Design the stiff back of a chest pad. Foam and vinyl go on its front, the finished pad may be up to 330 mm wide and 180 mm high, and it stands upright in front of the user.

Datum is the middle of the pad; x across, z up. The frame's two steel tabs lie flat against the back and take M6 screws at x = ±85, z = 18 and -34. A waist belt is clamped to the back by two steel bars, with M6 screws at x = ±124, z = 21 and -45. All eight screws come from behind and must find fixed threads, since the front is upholstered. The nuts we stock are pronged tee nuts with a 7.7 mm barrel, 7.7 mm long.

If the user falls back into the belt, each bar takes 450 N. Indoor use, 300 a year.

The tee nuts decide the material: their prongs need wood to bite into, and plywood doesn't split along one grain. At 9 mm the board is thicker than the 7.7 mm barrel, so no barrel stands out behind and the tabs and bars lie flat.

The eight holes are 8 mm, an easy fit for the barrels. The nuts go in from the front, so the screws pull their flanges against the wood. Each belt bar's 450 N is shared by two nuts, 225 N each.

The outline is 292 × 154 mm with 34 mm corners, which leaves room for the vinyl within the pad's limits. The belt holes still have about 18 mm of wood to the nearest edge. Round corners let the vinyl turn under without thick folds. The board is cut flat in one operation, holes included, and painted against damp from wiping.

The part in OpenSCAD (millimetres):

```openscad
// Trunk board, drawn lying: the brief's z is y here, and the board's back is on z = 0.

$fn = 96;

LEFT = 1;
RIGHT = -1;
SIDES = [LEFT, RIGHT];
PLY = 9;
VINYL = 1;
TRUNK_PAD = [294, 156, 35];  // width, length, corner
TRUNK_PAD_Z = 1002;
TRUNK_TAB_X = 85;
TRUNK_SCREW_Z = [1020, 968];
BELT_Z = 990;
BELT_BAR_X = 124;
BELT_SCREW_PITCH = 66;

// Round holes, to be cut from a sketch.
module punch(points, d) {
    for (p = points)
        translate(p) circle(d = d);
}

BELT_SCREW_Z = [for (s = SIDES) BELT_Z + s * BELT_SCREW_PITCH / 2];
TRUNK_NUTS = [
    for (s = SIDES, row = [[TRUNK_TAB_X, TRUNK_SCREW_Z], [BELT_BAR_X, BELT_SCREW_Z]], z = row[1])
        [s * row[0], z - TRUNK_PAD_Z]
];
TEE_NUT_HOLE = 8;

// The plan of a pad, inset from its skin.
module pad_outline(pad, inset) {
    width = pad[0];
    length = pad[1];
    corner = pad[2];
    offset(r = corner - inset)
        square([width - 2 * corner, length - 2 * corner], center = true);
}

linear_extrude(PLY)
    difference() {
        pad_outline(TRUNK_PAD, VINYL);
        punch(TRUNK_NUTS, TEE_NUT_HOLE);
    }
```
